Where our 16 mm charging cable leaves the handle it will be bent sharply thousands of times. This part has to spread that bend.

Positions run along the cable, positive outwards from the handle's end. The boot passes through a tail cap bored 30 mm, whose inner end is at −14; it must not pull out through it. A cable seal's face lies at −17. Two lugs of the handle, 14 mm wide and 2 mm thick, reach in at −9 to 13.3 mm from the axis. Outside the cap, the boot also carries the dust cap's tether ring, 23 mm bore and 2.2 mm thick, which should turn freely but not slip off. Outdoor use, −25 to +50 °C; 40,000 a year.

Bending must start gently at the cable and stiffen towards the handle, so I make a long soft sleeve in injection-moulded TPE. It tapers from 30 mm at the cap to 23 mm at its tip, 50 mm out.

Four slots, 3.2 mm wide, cut it down to a 19.5 mm core and four narrow webs, which lets it flex. They run along the mould's opening direction, so they need no slides. The tip's bore is 15.2 mm and grips the jacket lightly; further in, the bore widens.

A 34 mm flange, 3 mm thick, fills the space between seal and cap and holds the boot in. Flats at −9 clear the lugs by 0.5 mm. The tether ring lies in a groove 22.4 mm in diameter and 2.6 mm wide, leaving it 0.4 mm of side play. A groove of 23 mm, the same as the ring's bore, would leave no play around it, and the ring might bind instead of turning freely. At 22.4 mm the ring has 0.3 mm all round.

The model, in FreeCAD:

```python
"""Boot."""

import FreeCAD as App
import Part
from FreeCAD import Vector

CABLE_D = 16
SPIGOT_D = 34
SPIGOT_END = -14
LUG_AT = -9
LUG_T = 2
LUG_Y = 13.3
BOOT_D, BOOT_CONE, BOOT_TIP_D, BOOT_END, BOOT_CORE_D = 30, 12, 23, 50, 19.5
BOOT_SLOTS, BOOT_SLOT_W = (14, 21.5, 37, 44.5), 3.2
BOOT_FLANGE, BOOT_BORE = 3, 15.2
RING_AT = 29
RING_ID = 23
RING_PLAY = 0.3  # all round, so that the ring turns freely
CAP_FLOOR = 2.2
STRAP_T = CAP_FLOOR

start = SPIGOT_END - BOOT_FLANGE
section = [(CABLE_D / 2 + 3.5, start), (SPIGOT_D / 2, start), (SPIGOT_D / 2, SPIGOT_END), (BOOT_D / 2, SPIGOT_END),
           (BOOT_D / 2, BOOT_CONE), (BOOT_TIP_D / 2, BOOT_END), (BOOT_BORE / 2, BOOT_END), (CABLE_D / 2 + 0.3, BOOT_CONE - 2),
           (CABLE_D / 2 + 3, 0)]
points = [Vector(r, 0, z) for r, z in section]
profile = Part.Face(Part.makePolygon(points + points[:1]))
boot = profile.revolve(Vector(0, 0, 0), Vector(0, 0, 1), 360)

tip_edges = [e for e in boot.Edges
             if isinstance(e.Curve, Part.Circle)
             and abs(e.Curve.Center.z - BOOT_END) < 1e-6
             and abs(e.Curve.Radius - BOOT_TIP_D / 2) < 1e-6]
boot = boot.makeFillet(1, tip_edges)

# groove for the strap's ring
groove_w = STRAP_T + 0.4
groove_base = Vector(0, 0, RING_AT - groove_w / 2)
groove = Part.makeCylinder(RING_ID / 2 + 10, groove_w, groove_base).cut(
    Part.makeCylinder(RING_ID / 2 - RING_PLAY, groove_w, groove_base))
boot = boot.cut(groove)

# slots around the core, with two ribs left standing on each side
slot_base = Vector(0, 0, -BOOT_SLOT_W / 2)
slot = Part.makeCylinder(BOOT_D, BOOT_SLOT_W, slot_base).cut(
    Part.makeCylinder(BOOT_CORE_D / 2, BOOT_SLOT_W, slot_base))
for x in (-15.5 / 2, 15.5 / 2):
    slot = slot.cut(Part.makeBox(2.5, 3 * BOOT_D, BOOT_SLOT_W,
                                 Vector(x - 2.5 / 2, -1.5 * BOOT_D, -BOOT_SLOT_W / 2)))
for z in BOOT_SLOTS:
    boot = boot.cut(slot.translated(Vector(0, 0, z)))

for y in (LUG_Y + 2, -LUG_Y - 2):  # flats that clear the shell's lugs
    boot = boot.cut(Part.makeBox(BOOT_D, 5, LUG_T + 1,
                                 Vector(-BOOT_D / 2, y - 5 / 2, LUG_AT - (LUG_T + 1) / 2)))

result = boot.removeSplitter()
Part.show(result)
```
